- Turns the stroke of a gripper's rod into the opposed motion of two jaws.
- Datum: the rod's axis and the line through both roller centres, jaws closed.
- Rollers: 6 mm diameter, 6 mm long, at 7 mm either side of the axis. Each must move out 5 mm as the plate moves forward 5 mm.
- A coupling pulls and pushes from behind: M4 stud, 7 mm long, on a shoulder 10 mm behind the rollers.
- The jaws straddle the plate with a 6.4 mm gap, open to 19 mm either side of the axis. The gap's end, 10 mm in front of the rollers, must stop the plate when the jaws are open; its corners have 0.5 mm radii.
- Pull or push up to 337 N; greased rolling contact, as the rollers turn on their pins.
- 400 per year.

Equal strokes of 5 mm call for slots at 45°. They are 6.1 mm wide for the 6 mm rollers and run 0.4 mm past each end of the travel, so a roller never becomes the stop. The front edge does that job: it lies 5 mm ahead of the rollers when closed and meets the jaws at 10 mm.

The plate is 34 × 15 × 6 mm. That leaves 1.7 mm round the slot ends and between slot and M4 thread. Each roller presses with 337 / 2 / cos 45° = 238 N. Taking the metal outside a slot as a 1.7 mm beam, 14 mm long and built in at both ends, gives about 150 MPa.

I use 42CrMo4, hardened for the rolling contact. Outline and both slots are milled in one set-up, so the jaws stay matched. Edges are chamfered 0.5 mm to clear the corner radii.

CAD program (FreeCAD, mm):

```python
"""Cam plate. Z runs forward along the rod's axis; with the jaws closed, the roller centres lie at Z = 33, not at the origin."""

import math
import FreeCAD as App
import Part
from FreeCAD import Vector

SIDES = (1, -1)

STROKE = 5  # rod, and each jaw
ROLLER_X = 7
ROLLER_Z = 33
CAM_SLOT, CAM_ANGLE, CAM_OVERRUN = 6.1, 45, 0.4
CAM_HALF, CAM_THICK, CAM_BACK, CAM_FRONT, CAM_CORNER = 17, 6, 23, 38, 7
FORK_FILLET = 0.5
CAM_TRACK = STROKE / math.cos(math.radians(CAM_ANGLE)) + 2 * CAM_OVERRUN
CAM_THREAD, CAM_THREAD_LEAD = 4, 0.2  # coupling thread


def mirrored(corners):
    """A closed outline from its right half."""
    return corners + [(-x, z) for x, z in reversed(corners)] + corners[:1]


def cam_outline():
    corners = mirrored([(CAM_HALF, CAM_BACK), (CAM_HALF, CAM_FRONT - CAM_CORNER), (CAM_HALF - CAM_CORNER, CAM_FRONT)])
    return Part.Face(Part.makePolygon([Vector(x, -CAM_THICK / 2, z) for x, z in corners]))


def cam_slots():
    angle = math.radians(CAM_ANGLE)
    r = CAM_SLOT / 2
    slots = []
    for s in SIDES:
        centre = Vector(s * (ROLLER_X + STROKE / 2), -CAM_THICK / 2, ROLLER_Z - STROKE / 2)
        along = Vector(math.cos(angle), 0, -s * math.sin(angle))
        across = Vector(s * math.sin(angle), 0, math.cos(angle))
        a = centre - along * (CAM_TRACK / 2)
        b = centre + along * (CAM_TRACK / 2)
        wire = Part.Wire([
            Part.LineSegment(a + across * r, b + across * r).toShape(),
            Part.Arc(b + across * r, b + along * r, b - across * r).toShape(),
            Part.LineSegment(b - across * r, a - across * r).toShape(),
            Part.Arc(a - across * r, a - along * r, a + across * r).toShape(),
        ])
        slots.append(Part.Face(wire).extrude(Vector(0, CAM_THICK, 0)))
    return slots


def cam_thread():
    mouth = Vector(0, 0, CAM_BACK)
    r = CAM_THREAD / 2
    hole = Part.makeCylinder(r, CAM_FRONT - CAM_BACK, mouth)
    lead = Part.makeCone(r + CAM_THREAD_LEAD, r, CAM_THREAD_LEAD, mouth)
    return hole.fuse(lead)


part = cam_outline().extrude(Vector(0, CAM_THICK, 0))
rims = [e for e in part.Edges if abs(e.CenterOfMass.y) > CAM_THICK / 4]
part = part.makeChamfer(FORK_FILLET, rims)
for slot in cam_slots():
    part = part.cut(slot)
part = part.cut(cam_thread())

result = part.removeSplitter()
Part.show(result)
```
